Please design the underside of a drone's left wing.

Datum: x from the centreline, y aft. The surface is NACA 3412, running straight from y -160 to 189 at x 120 to y -82 to 159 at x 1488; the whole trailing edge is 1.8 mm thick. An upper skin meets this one on the chord plane at both edges. Ribs, and 3 mm strips about 31 mm apart, support it inside.

It must clear:
- two 14 mm boom pegs at (617, -57) and (617, 102);
- a connector with its boot, 14 x 26, at (619, -88);
- a servo lid, 52 x 44, at (763, 53);
- the aileron, hinged from (742, 93.4) to (1483, 77.1), nose radius 10.2, turning 20° each way. Its lever hangs 25 mm below the hinge at x 742 to 744, in a 6 mm clevis.

Strain reaches 0.25% at 3 g in mild air. -20 to 55 °C, rain, painted white. One per aircraft, 150 a year.

A shallow shell 1.37 m long, open on one side, leaves a forming tool freely. Vacuum-formed ABS needs only that one tool, which 150 a year can pay for, and it takes paint. The wall is 0.9 mm; with 28 mm clear between strips it stays smooth to about 0.4% strain.

The router then opens it. The pegs get 15.5 mm holes, the connector 17 x 29 and the lid 53 x 45, so that small errors between wing and boom don't bind.

The aileron's bay runs out through the trailing edge and the tip. Its front edge lies 5.1 mm ahead of the hinge. Carried back to the hinge line, the skin's inner face would stand only 9.4 mm from the axis near the tip, and the 10.2 mm nose would rub. From x 728 to 750 the edge steps forward to 11.7 mm, so the lever can swing.

At both seams the skin stops 0.075 mm short of the chord plane, for glue.

The model, in CadQuery:

```python
"""Left wing lower skin."""

import math
import cadquery as cq

laminate = 2
bond = 0.1  # glue line
span = 3000
tip_cap = 10
boom_x = 617
root, tip = 120, span / 2 - laminate - tip_cap
lead_root, lead_tip = -160, -82
trail_root, trail_tip = 189, 159
thick, camber = 0.12, 0.03
flap_from, flap_to = 742, 1483
flap_chord = 82
flap_nose = 10.2
arm, horn = 14, 25
flap_gap = 14
skin = 0.9
skin_seam = 0.15
thumb_ys = (-57, 102)
plug_y = -88
boom_plug_x = 619
plug_w = 12
plug_l = 24
peg_d = 14
link_length = 46
servo_t = 10
servo_ear_x = 24
lid_x = (-4, 48)
lid_y = (-15, 29)
lid_t = 1
lid_r = 4
cut_h = 60


def edges_at(x):
    share = (x - root) / (tip - root)
    return lead_root + share * (lead_tip - lead_root), trail_root + share * (trail_tip - trail_root)


def share_at(x, y):
    lead, trail = edges_at(x)
    return (y - lead) / (trail - lead)


def mean_z(x, u):
    """The height of the section's camber line."""
    lead, trail = edges_at(x)
    return camber * (trail - lead) * (u * (0.8 - u) / 0.16 if u < 0.4 else (0.2 + 0.8 * u - u * u) / 0.36)


def foil_point(x, u, depth=0.0):
    """The lower face of a NACA four-digit section, with a trailing edge two skins thick, as (y, z); u is the share of the chord."""
    lead, trail = edges_at(x)
    chord = trail - lead

    def outside(u):
        half = 5 * thick * (0.2969 * math.sqrt(u) - 0.126 * u - 0.3516 * u ** 2 + 0.2843 * u ** 3 - 0.1036 * u ** 4) * chord + skin * u
        return lead + u * chord, mean_z(x, u) - half

    if u in (0, 1):
        return (trail, depth - skin) if u else (lead + depth, 0)
    (y0, z0), (y1, z1) = outside(u - 1e-6), outside(u + 1e-6)
    length = math.hypot(y1 - y0, z1 - z0)
    y, z = outside(u)
    return y - (z1 - z0) / length * depth, z + (y1 - y0) / length * depth


def foil_run(x, depth=0.0):
    return [foil_point(x, (k / 24) ** 2, depth) for k in range(25)]


def hinge_point(x):
    y = edges_at(x)[1] - flap_chord
    return cq.Vector(x, y, mean_z(x, share_at(x, y)))


def flap_plane():
    """The frame of the aileron: x along its hinge from the horn's outer face, y toward the trailing edge."""
    start, end = hinge_point(flap_from), hinge_point(flap_to)
    aft = cq.Vector(start.x, edges_at(start.x)[1], 0) - start
    return cq.Plane(start, end - start, (end - start).cross(aft))


flap = flap_plane()


def hinge_y(x):
    """Where the straight hinge line passes the station x."""
    return flap.origin.y + flap.xDir.y * (x - flap.origin.x) / flap.xDir.x


def flap_skin(x, y):
    """The height of the skin in the flap's frame."""
    z = 0
    for _ in range(3):
        p = flap.toWorldCoords((x, y, z))
        skin_z = foil_point(p.x, share_at(p.x, p.y))[1]
        z = flap.toLocalCoords(cq.Vector(p.x, p.y, skin_z)).z
    return z


def servo_at():
    """The servo's frame within the flap's: x along its shaft, and its flat side parallel to the lower skin."""
    ahead, behind = (flap_skin(servo_ear_x, y - link_length) for y in lid_y)
    slope = (behind - ahead) / (lid_y[1] - lid_y[0])
    z = ahead - slope * lid_y[0] + servo_t / 2 + lid_t
    y = -math.sqrt(link_length ** 2 - (z - arm + horn) ** 2)
    return cq.Location((0, y, z), (math.degrees(math.atan(slope)), 0, 0))


def skin_wire(x):
    """The skin's section, which stops short of the chord plane to leave the seam its glue."""
    # A 6 mm bead of adhesive backs the leading edge's seam from inside
    outer, inner = foil_run(x), foil_run(x, skin)
    gap = -skin_seam / 2
    outer[0] = (outer[0][0], gap)
    outer[-1] = (outer[-1][0], outer[-1][1])
    inner[0] = (inner[0][0], gap)
    inner[-1] = (inner[-1][0], gap)
    inner.reverse()
    knots = list(range(25))
    return (
        cq.Workplane("YZ", origin=(x, 0, 0))
        .spline(outer, parameters=knots)
        .lineTo(*inner[0])
        .spline(inner, parameters=knots)
        .close()
        .val()
    )


sheet = cq.Workplane(obj=cq.Solid.makeLoft([skin_wire(root + bond), skin_wire(tip - bond)], True))

# The outline that is routed out of the skin for the flap, which also clears the horn
x0, x1, step = flap_from - flap_gap, flap_to + 30, flap_from + 8
deep, half = flap_nose + 1.5, flap_nose / 2
bay = (
    cq.Sketch()
    .polygon([
        (x0, hinge_y(x0) - deep),
        (step, hinge_y(step) - deep),
        (step, hinge_y(step) - half),
        (x1, hinge_y(x1) - half),
        (x1, edges_at(x1)[1] + 30),
        (x0, edges_at(x0)[1] + 30),
        (x0, hinge_y(x0) - deep),
    ])
    .vertices()
    .fillet(2)
)
flap_bay = (
    cq.Workplane("XY")
    .placeSketch(*(bay.moved(cq.Location((0, 0, z))) for z in (-20, 10, 40)))
    .loft(clean=False)
)

# The servo's lid
centre = (flap.location * servo_at() * cq.Location((sum(lid_x) / 2, sum(lid_y) / 2, -servo_t / 2 - lid_t / 2))).toTuple()[0]
lid_hole = (
    cq.Workplane("XY")
    .box(lid_x[1] - lid_x[0] + 1, lid_y[1] - lid_y[0] + 1, cut_h)
    .edges("|Z")
    .fillet(lid_r + 0.5)
    .rotate((0, 0, 0), (0, 0, 1), math.degrees(math.atan2(flap.xDir.y, flap.xDir.x)))
    .translate((centre[0], centre[1], 0))
)

# The boom's pegs and plug
peg_holes = (
    cq.Workplane("XY", origin=(0, 0, -cut_h / 2))
    .pushPoints([(boom_x, y) for y in thumb_ys])
    .circle((peg_d + 1.5) / 2)
    .extrude(cut_h)
)
plug_hole = (
    cq.Workplane("XY")
    .box(plug_w + 5, plug_l + 5, cut_h)
    .edges("|Z")
    .fillet(3)
    .translate((boom_plug_x, plug_y, 0))
)

result = sheet.cut(flap_bay).cut(lid_hole).cut(peg_holes).cut(plug_hole)
```
